Users must see at the relay's front where its contacts really are. The contact carrier moves only half a millimetre there, so this part has to magnify it. Measure back from the case's front, up from its lower side, and sideways from the middle.

- Carrier: cheeks 16.2 mm apart, with 1.15 mm holes 19.5 mm back and 22.7 mm up at rest. Switching moves them 0.52 mm down and 0.24 mm back. Above each hole the cheek's inner edge has a ramp, 0.45 mm wide at the top and 0.65 mm deep, that leads a peg in. A stop post on the middle reaches 25.3 mm up, 21.3 to 22.8 mm back.
- Case: rails on both sides, 17 mm apart, run to 25.5 mm back. Above them is a channel 25.2 to 26.8 mm up and 19 mm wide. Toward the front the roof comes down to 26.5 mm, with a rounded corner.
- Windows in the 1.2 mm front wall: 3 x 1.8 mm, centred 6.5 mm either side and 22 mm up. The wall above them is ribbed and hides what is behind.

It is pushed in from above, without tools, close to live parts (V-0). Annual quantity 2,000,000.

A lever gives the magnification. A round crossbar, 1.4 mm thick and 18.5 mm long, slides on the rails 24.2 mm back. The pegs are 4.7 mm in front of it and the tips 22.5 mm, so 0.52 mm becomes about 2.5 mm. At rest, with all play centred, the tips end 23.8 mm up, 0.9 mm above the windows; switched, they fill them but for 0.1 mm at the outer sides and up to 0.2 mm at the bottom.

The pegs are 1 mm thick, on legs that spring inward to clip between the cheeks. That calls for a tough plastic: orange nylon, V-0, moulded with an even 0.8 mm wall outside the bar. Each peg has to pass 0.6 mm of cheek, which I want tried on first mouldings.

The plate's underside is 25.4 mm up, just over the stop post. Its middle is open for 8.8 mm, which leaves two light arms 3.5 mm wide. They step down 0.5 mm toward the front, under the lower roof. Between its ends the bar is flattened by 0.15 mm on top, so only the ends can rub. Play at the pegs is magnified nearly five times, so their fit matters. In an upright relay the pegs sink 0.075 mm in their holes and the bar rises 0.1 mm to the roof, so the tips hang about 0.75 mm low. That is why they end as high as 23.8 mm (`TIP_Z`): at rest they still clear the windows by some 0.15 mm, where tips ending 23.5 mm up would show as much orange. Hanging as low when switched, they reach below the windows. In a relay mounted upside down they ride as much too high, and switched they fill only about half of each window.

The model, in build123d:

```python
"""Flag."""

from build123d import *

FLAG_W, FLAG_T, FLAG_TOP, FLAG_STEP, OPENING = 15.8, 0.8, 26.2, 0.5, 8.8
SIGHT_Y, SIGHT_PITCH, SIGHT = 22.4, 6.6, (2.3, 1.8)
TIP_Y, TIP_Z, STEP_Y, OPENING_Y = 1.7, 23.8, 8.4, 18.4
BAR_Y, BAR_Z, BAR_D, BAR_L = 24.2, 26, 1.4, 18.5
PEG_Y, PEG_Z, PEG_D, PLAY = 19.5, 22.7, 1, 0.15


def profile(corners):
    """A face from its corners, (x, y) or (x, y, radius)."""
    with BuildSketch() as face:
        with BuildLine():
            Polyline([c[:2] for c in corners], close=True)
        make_face()
        for x, y, r in (c for c in corners if len(c) == 3):
            fillet(face.vertices().sort_by_distance((x, y, 0))[0], r)
    return face.sketch


def span(x0, x1, y0, y1, *radius):
    return profile([(x0, y0, *radius), (x1, y0, *radius), (x1, y1, *radius), (x0, y1, *radius)])


def rod(d, z0, z1, at=((0, 0),)):
    with BuildPart() as rods:
        with BuildSketch(Plane.XY.offset(z0)):
            with Locations(*at):
                Circle(d / 2)
        extrude(amount=z1 - z0)
    return rods.part


under, low = FLAG_TOP - FLAG_T, FLAG_TOP - FLAG_STEP
with BuildPart() as flag:
    with BuildSketch(Plane.YZ):  # plate, stepped arms and tips
        add(profile([(TIP_Y, TIP_Z), (TIP_Y + FLAG_T, TIP_Z), (TIP_Y + FLAG_T, low - FLAG_T, 0.2), (STEP_Y - 0.5, low - FLAG_T), (STEP_Y + 0.3, under),
                     (BAR_Y, under), (BAR_Y, FLAG_TOP), (STEP_Y, FLAG_TOP), (STEP_Y - 0.8, low), (TIP_Y, low, 0.4)]))
        add(span(BAR_Y - BAR_D / 2, BAR_Y, BAR_Z - BAR_D / 2, BAR_Z + BAR_D / 2))
    extrude(amount=FLAG_W / 2, both=True)
    with BuildSketch(Plane.YZ):  # crossbar, whose ends run on the cover's rails
        with Locations((BAR_Y, BAR_Z)):
            Circle(BAR_D / 2)
    extrude(amount=BAR_L / 2, both=True)
    for end in 0, -1:
        chamfer(flag.faces().sort_by(Axis.X)[end].edges(), 0.25)
    with Locations((0, BAR_Y, BAR_Z + BAR_D / 2)):  # between its ends it stands clear of the roof
        Box(FLAG_W, 2 * BAR_D, 2 * PLAY, mode=Mode.SUBTRACT)
    with BuildSketch(Plane.XY.offset(FLAG_TOP)):
        add(span(-OPENING / 2, OPENING / 2, 0, OPENING_Y))
        with Locations((0, SIGHT_Y)), GridLocations(SIGHT_PITCH, 0, 2, 1):
            Rectangle(*SIGHT)
    extrude(amount=TIP_Z - FLAG_TOP, mode=Mode.SUBTRACT)
    add(rod(1.4, FLAG_TOP - 0.15, FLAG_TOP, [(0, SIGHT_Y)]), mode=Mode.SUBTRACT)
    for side in 1, -1:  # legs, whose pegs clip into the carrier
        with BuildSketch(Plane.YZ.offset(side * FLAG_W / 2)):
            add(profile([(PEG_Y - 0.8, under), (PEG_Y - 0.8, PEG_Z - 0.7, 0.6), (PEG_Y + 1, PEG_Z - 0.7, 0.6), (23, 24.3), (23.3, under)]))
        extrude(amount=-side * FLAG_T)
        with BuildSketch(Plane.YZ.offset(side * FLAG_W / 2)):
            with Locations((PEG_Y, PEG_Z)):
                Circle(PEG_D / 2)
        extrude(amount=side * FLAG_T)
        chamfer(flag.faces().sort_by_distance((side * (FLAG_W / 2 + FLAG_T), PEG_Y, PEG_Z))[0].edges(), 0.25)

result = flag.part
```
